This shaft end drives the crawler's digging auger from a roller chain. It must come out for repair, so it can't be welded in. All lengths run outward from the end of the auger's tube.

- Plug in the tube: 30.05 mm bore, from -55 to 5.5, with an O-ring groove open at its outer face; 10 mm cross pin at -24
- Spherical roller bearing 30 × 62 × 20, inner ring from 31.5 to 51.5
- Face seal round the shaft between plug and bearing, 48 mm bore
- Chain wheel: 25 mm bore, 40 mm long, from 55.9, key 8 × 7 × 32, chain line at 64
- Chain case lid at 98.6

Torque is 250 N m, with relief at 340. The chain pulls with 4.7 kN. Oil surrounds the outer end; water may reach the plug. Make 40 a year.

Seal, bearing and chain wheel go on from the outer end, so the diameters step down outward from a collar. A 30 mm shank fills the plug's bore to its full 55 mm depth and is cross-drilled 10 mm for the pin.

That collar, 37 mm across and from 5.5 to 31.5, does two jobs: its inner face shuts the O-ring into its groove, and its outer face is the bearing's shoulder. It clears the seal's 48 mm bore. The bearing seat is 30.01 mm, a light press. From 55.9 the shaft is 24.98 mm for the chain wheel and ends at 95.9, 2.7 mm short of the lid.

At relief, 340 N m gives 111 MPa of shear in the 25 mm end before the keyway's effect. The chain then pulls with 6.4 kN, 22.5 mm outside the bearing's middle, which adds 54 MPa of bending there.

Stainless 420, bought quenched and tempered to 600 MPa yield, covers both and needs no heat treatment after turning. The keyway is 4 mm deep.

The part in CadQuery (millimetres):

```python
"""Drive stub."""

import cadquery as cq

SEAL_GAP = 2
HOOD_X = 215
CORE_D = 60
CORE_L = 392
JOURNAL_D = 30
PLUG_L = 55
CROSS_PIN_D = 10
CROSS_PIN_X = 172
AUGER_SEAL = (48, 62, 25, 68)
CHAIN_X = HOOD_X + 45

KEY = {6: (6, 3.5, 2.8), 8: (7, 4, 3.3), 12: (8, 5, 3.3), 14: (9, 5.5, 3.8)}  # DIN 6885: height, depth in the shaft, depth in the hub
CHAINWHEEL_T = 16.2  # tooth width
CHAINWHEEL_L = 40  # overall length, teeth and hub


def seal_depth(seal):
    return (seal[2] - SEAL_GAP) / 2


AUGER_BEARING_Z = seal_depth(AUGER_SEAL) + 1  # from HOOD_X out to the bearing
CHAIN_BORE = 25
CROSS_PIN_IN = CORE_L / 2 - CROSS_PIN_X  # from the tube's end
PLUG_END = HOOD_X - SEAL_GAP - CORE_L / 2  # the plug's flange carries the turning half of the face seal; face, seat and bore are turned true after all welding
STUB_COLLAR = (PLUG_END - seal_depth(AUGER_SEAL), HOOD_X + AUGER_BEARING_Z - CORE_L / 2)
SPROCKET_FACE = CHAIN_X - CORE_L / 2 - CHAINWHEEL_T / 2  # along a stub, from the tube's end
STUB_END = SPROCKET_FACE + CHAINWHEEL_L
JOURNAL_R = JOURNAL_D / 2
BEARING_R = (JOURNAL_D + 0.01) / 2
SPROCKET_R = (CHAIN_BORE - 0.02) / 2
DRIVE_STUB = [
    (0, -PLUG_L),
    (JOURNAL_R - 1.5, -PLUG_L),
    (JOURNAL_R, -PLUG_L + 1.5),
    (JOURNAL_R, STUB_COLLAR[0]),
    (37 / 2, STUB_COLLAR[0]),
    (37 / 2, STUB_COLLAR[1]),
    (BEARING_R, STUB_COLLAR[1]),
    (BEARING_R, SPROCKET_FACE - 0.5),
    (BEARING_R - 0.5, SPROCKET_FACE),
    (SPROCKET_R, SPROCKET_FACE),
    (SPROCKET_R, STUB_END - 0.8),
    (SPROCKET_R - 0.8, STUB_END),
    (0, STUB_END),
]
STUB_KEY = (8, 32, CHAIN_BORE, SPROCKET_FACE + CHAINWHEEL_L / 2)  # width, length, shaft, place


def keyway(width, length, shaft, z):
    """The room of a form A key in a shaft along z, on its +x side."""
    floor = shaft / 2 - KEY[width][1]
    plane = cq.Plane(origin=(floor, 0, z), xDir=(0, 0, 1), normal=(1, 0, 0))
    return cq.Workplane(plane).slot2D(length, width).extrude(width)


cross_pin = (
    cq.Workplane("XZ", origin=(0, 0, -CROSS_PIN_IN))
    .circle(CROSS_PIN_D / 2)
    .extrude(CORE_D, both=True)
)

result = (
    cq.Workplane("XZ")
    .polyline(DRIVE_STUB)
    .close()
    .revolve(360, (0, 0, 0), (0, 1, 0))
    .cut(cross_pin)
    .cut(keyway(*STUB_KEY))
)
```
